Players look straight at the trolley of this small crane, so its working face needs a cover that comes off for service with the wiring connected. Taking the trolley's centre and the chassis's lower edge as datum, the chassis cheeks are 89 mm apart outside, with M3 threads 4 mm behind the centre at 8 and 46 mm up; a conduit leaves the left cheek 2 mm behind the centre, 31.5 mm up, with an 11 mm flange; wheels reach 38.5 mm forward and 87 mm up; and a fixed 8 mm rod crosses from side to side 29 mm forward, its underside 56 mm up. The bridge's ends come within 49 mm of the centre on either side, the motors end 15.7 mm behind it and the trolley's back plate 20 mm, no load acts but handling, and 1,500 are needed a year.

The cover is a U of 1 mm steel that slides on from the front over the cheeks, with 0.25 mm of play a side. It is laser-cut, folded twice and painted white.

- **Sides:** they stop 55 mm up and pass 1 mm under the fixed rod. They run back 20 mm behind the centre to hide the motors.
- **Front:** only this face rises to 88 mm, in front of the rod, and hides the wheels. Its inner side clears them by 1 mm.
- **Conduit:** a slot 12 mm high runs from the rear edge of the left side to the conduit. The 11 mm flange passes through it, so the cover comes off forward with the trolley still wired.
- **Width:** 91.5 mm. With low screw heads of 1.65 mm it reaches 47.4 mm from the centre, inside the 49 mm limit.

Four 3.4 mm holes take the screws into the cheeks.

The model, in build123d:

```python
"""Trolley cover. A slot lets it slide off past the conduit, with the trolley wired.

x and y run from the trolley's centre, y away from the player; the chassis's lower edge is at z = 672.
"""

from build123d import *

DOWN = (Align.CENTER, Align.CENTER, Align.MAX)
M3_CLEAR = 3.4
THIN = 1
TRAY_Y = 20
COVER_Y = -40.5
TROLLEY_LOW, TROLLEY_WAIST, TROLLEY_HIGH = 672, 726, 760
CHEEK_X = 44.5
SIDE_SCREWS, SIDE_HOLE, COVER_SLOT, COVER_PLAY = [(4, 680), (4, 718)], (2, 703.5), 12, 0.25


def oblong(width, height, radius, at=(0, 0)):
    with BuildSketch() as s:
        with Locations(at):
            RectangleRounded(width, height, radius) if radius else Rectangle(width, height)
    return s.sketch


def side_plane(x):
    """Sketch plane across x: the sketch's x is y, its y is z."""
    return Plane.YZ.offset(x)


def front_plane(y):
    """Sketch plane across y, facing the player: the sketch's x is x, its y is z."""
    return Plane.XZ.offset(-y)


def drilled(plane, spots, d, depth):
    """What drilling holes of one size takes away, from the plane and against its normal."""
    with BuildPart(mode=Mode.PRIVATE) as pins:
        with Locations(*[plane.location * Pos(*spot) for spot in spots]):
            Cylinder(d / 2, depth, align=DOWN)
    return pins.part


def strip(points, t, r=None):
    """The section of a folded sheet: points run along one face, and the metal lies to their left."""
    r = t if r is None else r
    pts = [Vector(p) for p in points]
    ways = [(b - a).normalized() for a, b in zip(pts, pts[1:])]
    normals = [w.rotate(Axis.Z, 90) for w in ways]
    far = [p + (a + b) * (t / (1 + a.dot(b))) for p, a, b in zip(pts, normals[:1] + normals, normals + normals[-1:])]
    with BuildSketch() as s:
        Polygon(*[(p.X, p.Y) for p in pts + far[::-1]], align=None)
        for k in range(1, len(pts) - 1):
            left = ways[k - 1].cross(ways[k]).Z > 0
            for corner, radius in ((pts[k], r + t * left), (far[k], r + t * (not left))):
                fillet(s.vertices().sort_by_distance(corner)[0], radius)
    return s.sketch


def prism(plane, sketch, start, end):
    """The sketch drawn out along the plane's normal, from start to end."""
    with BuildPart(mode=Mode.PRIVATE) as p:
        extrude(plane.offset(start) * sketch, end - start, dir=plane.z_dir)
    return p.part


CUT = Mode.SUBTRACT


def side_holes(d):
    return drilled(side_plane(60), SIDE_SCREWS, d, 120)


COVER_HALF = CHEEK_X + COVER_PLAY + THIN

with BuildPart() as p:
    add(prism(Plane.XY, strip([(-COVER_HALF, TRAY_Y), (-COVER_HALF, COVER_Y), (COVER_HALF, COVER_Y), (COVER_HALF, TRAY_Y)], THIN), TROLLEY_LOW, TROLLEY_WAIST + 1))
    add(prism(front_plane(COVER_Y), oblong(2 * COVER_HALF - 6, 60, 3, (0, TROLLEY_HIGH - 30)), -THIN, 0))
    add(side_holes(M3_CLEAR), mode=CUT)
    with BuildSketch(side_plane(-COVER_HALF)):
        SlotCenterPoint((TRAY_Y, SIDE_HOLE[1]), SIDE_HOLE, COVER_SLOT)
    extrude(amount=THIN, mode=CUT)

result = p.part
```
